Two small signal sockets must be held upright inside a motor's terminal box, away from the live studs. Datum: axis of the M5 thread on the boss that carries the bracket, at the boss's top face. x points to the motor's rear, y to the box's side wall, z up, mm.

- Sockets: bodies 10.4 x 7.4 and 8.4 x 7.4, snapped into a panel 1.5 thick. They face the rear, stand one above the other, and reach 7 in front of the panel.
- Each plug is pushed home with up to 30 N.
- The box's wall is at y = 15. The terminal board fills the corner beyond x = -5 and y = -8, and its own corner is rounded by 5.
- The lid leaves 50 of height.
- Up to 100 °C. 400 a year.

One bend makes this part: a foot under the M5 screw and an upright panel 10 mm behind it. It is laser-cut from 1.5 mm 304 stainless, the thickness that the sockets snap into, and needs no plating.

The windows are 0.3 mm larger than the socket bodies. Their centres are 14 and 27 mm up, with 5.3 mm of metal between them. The lower socket passes above the screw's head, so the screw is tightened first.

A 30 N push on the upper socket bends the panel most at the foot of the lower window, where 11.3 mm of width is left: 30 x 16.9 / (11.3 x 1.5² / 6) = 120 MPa, against a yield of about 210.

The panel is 20 mm wide and 38 mm high. The foot's square corner would run into the terminal board. Rounded by 5 mm, it clears the board by 1.3 mm.

CAD program (build123d, mm):

```python
"""Socket bracket."""

from build123d import *

BRACKET_W = 20
BRACKET_T = 1.5
BRACKET_R = 1.5
BRACKET_TOE, BRACKET_WALL, BRACKET_H, BRACKET_TIP = 7, 10, 38, 5  # toe and panel from the screw's axis; height; corner radius
PLUGS = [(3, 27), (2, 14)]  # resolver, thermostats: columns of two contacts, and height on the bracket
PLUG_PITCH = 2
PLUG_H = 5
INLINE_WALL = 1.2
WINDOW_PLAY = 0.3
CLEAR = {3: 3.4, 4: 4.5, 5: 5.5, 6: 6.6, 8: 9, 10: 11}


def sketch_of(corners, plane=Plane.XZ):
    radii = [c[2] if len(c) > 2 else 0 for c in corners]
    with BuildSketch(plane) as sketch:
        with BuildLine():
            if any(radii):
                FilletPolyline([c[:2] for c in corners], radius=radii, close=True)
            else:
                Polyline([c[:2] for c in corners], close=True)
        make_face()
    return sketch.sketch


def plug_width(columns):
    return (columns + 1) * PLUG_PITCH


def inline_size(columns, play=0.0):
    """Width and height of a plug's socket, or of its window in the bracket."""
    return plug_width(columns) + 2 * INLINE_WALL + play, PLUG_H + 2 * INLINE_WALL + play


back = BRACKET_WALL + BRACKET_T
with BuildPart() as bracket:
    bent = [(-BRACKET_TOE, 0), (back, 0, BRACKET_R + BRACKET_T), (back, BRACKET_H), (BRACKET_WALL, BRACKET_H), (BRACKET_WALL, BRACKET_T, BRACKET_R), (-BRACKET_TOE, BRACKET_T)]
    extrude(sketch_of(bent), BRACKET_W / 2, both=True)
    fillet(bracket.edges().filter_by(Axis.Z).group_by(Axis.X)[0] + bracket.edges().filter_by(Axis.X).group_by(Axis.Z)[-1], BRACKET_TIP)
    Hole(CLEAR[5] / 2)
    for columns, z in PLUGS:
        with Locations((back, 0, z)):
            Box(2 * back, *inline_size(columns, WINDOW_PLAY), mode=Mode.SUBTRACT)

result = bracket.part
```
